A bench plate reader needs 200 front and top covers a year, to hide its dark box and carry the camera tower; they are wiped with 70% ethanol and take a 100 N knock. Measured from the bench, the centre line and the box's front (y to the rear), the cover is lowered over a camera of 100 x 120 mm, its upright corners chamfered by 18 mm, centred at y 296, and rests over 3.4 mm holes at x ±40, y −9, z 123 and x ±100, y 410, z 364. Two nest rims of 96 x 140 mm with 8 mm corner radii, centred at x ±57, y 106 and joined by a 104 mm web, rise through it to z 148.5, the left for plates going in, the right out; the tower sits at x ±30, y 218, z 185 and x ±22, y 380, z 407, and the rear cover's edge lies 4 mm inside the open back.

The cover must drop over a tall camera, let two nest rims through and carry a tower. At 200 a year I mould it in flame-retardant ABS and paint it. The sides lean in by 3 degrees, which lets the core out downward.

Walls are 3.4 mm, so the rear cover's edge, 4 mm in, slips behind them with 0.6 mm to spare. An oval opening, about 134 mm wide, passes the 100 mm camera. The nest opening keeps 0.7 mm around the rims.

Four bosses reach down to the holes and take inserts. Their bores run on up to the roof, because a solid boss would leave a sink mark on the show face. The tower rests on four flat pads, since the roof below it slopes. Each pad is 3 mm thick over a 7 mm bore, which lets a screw head in from below. An arrow sunk 0.7 mm before each nest shows in and out: the left one points to the rear, at its nest, and the right one to the front, away from its nest. Turned by 180 degrees, they would send new plates into the nest where the read ones come out.

The part in build123d (millimetres):

```python
"""Main cover. Here y starts 250 mm behind the box's front: add 250 for the brief's y."""

import math
from functools import cache
from build123d import *

UP = (0, 0, 1)
DOWN = (0, 0, -1)
RIGHT = (1, 0, 0)
REAR = (0, 1, 0)
SIDES = (-1, 1)
CUT = Mode.SUBTRACT
CLEARANCE = {3: 3.4, 4: 4.5, 6: 6.6}
SHEET = 1.5


def facing(out, points):
    """Places for screws and holes whose heads look along out."""
    return [Location(Plane(point, x_dir=REAR if out[0] else RIGHT, z_dir=out)) for point in points]


WALL, COVER_WALL = 3, 3.4
SKIRT = 14  # lower edge above the bench
LEAN = math.tan(math.radians(3))
FLANK = [(141, -295), (149, 47), (149, 200)]  # half width along the skirt
NOSE, NOSE_R = [(-290.5, 0), (-285.5, 80), (-273, 150)], 490
DECK, DECK_CROWN = 141, 0.00037  # the top falls by crown times x squared
SWEEP = [(-71, DECK), (12, 227), (116, 410)]
BACK = [(181, 371), (122, 162), (32, 0)]
ARROW, ARROW_Y = 16, -237
NEST_X = 57
NEST_Y = -144
RIM = (96, 140)
RIM_R = 8
RIM_WEB = 104
SLAB = 6
CEILING = 117
LENS_Y = 46
BACK_TOP = 364
NOSE_SCREWS = facing(DOWN, [(s * 40, -259, CEILING) for s in SIDES])
BACK_SCREWS = facing(DOWN, [(s * 100, 160, BACK_TOP - SHEET) for s in SIDES])
SHELL_SCREWS = facing(DOWN, [(s * 30, -32, 182) for s in SIDES])
LOUVRE_SCREWS = facing(DOWN, [(s * 22, 130, 404) for s in SIDES])
MAIN_INSERTS = [p * Pos(0, 0, -SLAB) for p in NOSE_SCREWS] + [p * Pos(0, 0, -SHEET) for p in BACK_SCREWS]


def rod(d, start, end, places=((0, 0),), mode=Mode.ADD):
    """A cylinder along the z of each place."""
    with Locations(*places), Locations((0, 0, (start + end) / 2)):
        Cylinder(d / 2, abs(end - start), mode=mode)


def clear(places, m, grip, sunk=False):
    """Clearance holes under screw heads, countersunk for ISO 10642 if sunk."""
    rod(CLEARANCE[m], 0, -grip, places, CUT)
    if sunk:
        with Locations(*places):
            Cone(0, 1.15 * m, 1.15 * m, align=(Align.CENTER, Align.CENTER, Align.MAX), mode=CUT)


def boss(d, start, end, places, mode=Mode.ADD):
    """A moulded or cast cylinder: d at its start, widening by one degree."""
    grown = d / 2 + abs(end - start) * math.tan(math.radians(1))
    with Locations(*places), Locations((0, 0, (start + end) / 2)):
        Cone(*((d / 2, grown) if end > start else (grown, d / 2)), abs(end - start), mode=mode)


def crowned(profile, crown, reach):
    """A side profile drawn across the product, falling away to both sides."""
    return Solid.make_loft([Pos(x, 0, -crown * x * x) * profile.face().outer_wire() for x in (-reach, 0, reach)])


@cache
def main_profile(inset, open_back=False):
    back = [(y + 65 * open_back, z - 39 * open_back) for y, z in BACK]
    with BuildSketch(Plane.YZ) as profile:
        with BuildLine():
            Polyline(back[2], (-310, 0), (-310, DECK), SWEEP[0])
            ThreePointArc(SWEEP)
            Line(SWEEP[2], back[0])
            ThreePointArc(back)
        make_face()
        if inset:
            offset(amount=-inset, kind=Kind.INTERSECTION)
    return profile.sketch


def shoulder(inset, open_back=False):
    return crowned(main_profile(inset, open_back), DECK_CROWN, 180)


@cache
def main_body(inset):
    with BuildPart() as body:
        for z in (SKIRT - abs(inset), 420):
            flank = [(x - inset - (z - SKIRT) * LEAN, y) for x, y in FLANK]
            with BuildSketch(Plane.XY.offset(z)):
                with BuildLine():
                    for s in SIDES:
                        ThreePointArc([(s * x, y) for x, y in flank])
                    for x, y in flank[::2]:
                        Line((-x, y), (x, y))
                make_face()
        loft()
        centre = NOSE[0][0] + NOSE_R
        with BuildSketch(Plane.XZ.offset(-centre)):
            with BuildLine():
                nose = ThreePointArc([(centre - y - inset, z) for y, z in NOSE])
                Polyline(nose @ 1, (NOSE_R / 2, 430), (0, 430), (0, 0), nose @ 0)
            make_face()
        revolve(axis=Axis((0, centre, 0), UP), mode=Mode.INTERSECT)
        add(shoulder(inset, inset > 0), mode=Mode.INTERSECT)
    return body.part


@cache
def rim_outline(grow):
    with BuildSketch() as rim:
        with GridLocations(2 * NEST_X, 0, 2, 1):
            RectangleRounded(RIM[0] + 2 * grow, RIM[1] + 2 * grow, RIM_R + grow)
        Rectangle(NEST_X, RIM_WEB + 2 * grow)
        fillet([v for v in rim.vertices() if abs(abs(v.Y) - RIM_WEB / 2 - grow) < 0.01], 4.5 - grow)
    return rim.sketch


pads = SHELL_SCREWS + LOUVRE_SCREWS
with BuildPart() as room:
    add(main_body(COVER_WALL))
    boss(8, 0, -22, MAIN_INSERTS, CUT)
with BuildPart() as cover:
    add(main_body(0))
    for z, half in ((DECK - 10, 65), (420, 69)):  # the camera's opening
        with BuildSketch(Plane((0, LENS_Y - 3, z))):
            Ellipse(half, half + 12)
    loft(mode=CUT)
    boss(12, -WALL, 20, pads)
    add(room.part, mode=CUT)
    boss(7, 0, 24, pads, CUT)
    clear(pads, 3, WALL)
    rod(4, 0, -6, MAIN_INSERTS, CUT)
    boss(3.6, -14, -5, MAIN_INSERTS[:2], CUT)
    boss(3.6, -11.7, -5, MAIN_INSERTS[2:], CUT)
    extrude(Pos(0, NEST_Y, DECK - 15) * rim_outline(0.7), 25, mode=CUT)
    for s in SIDES:  # arrows: plates go in on the left and come out on the right
        with BuildSketch(Plane((s * NEST_X, ARROW_Y, DECK - DECK_CROWN * NEST_X**2 - 0.7))):
            Polygon((-ARROW / 2, s * ARROW / 2), (ARROW / 2, s * ARROW / 2), (0, -s * ARROW / 2), align=None)
        extrude(amount=2, dir=UP, mode=CUT)

result = cover.part
```
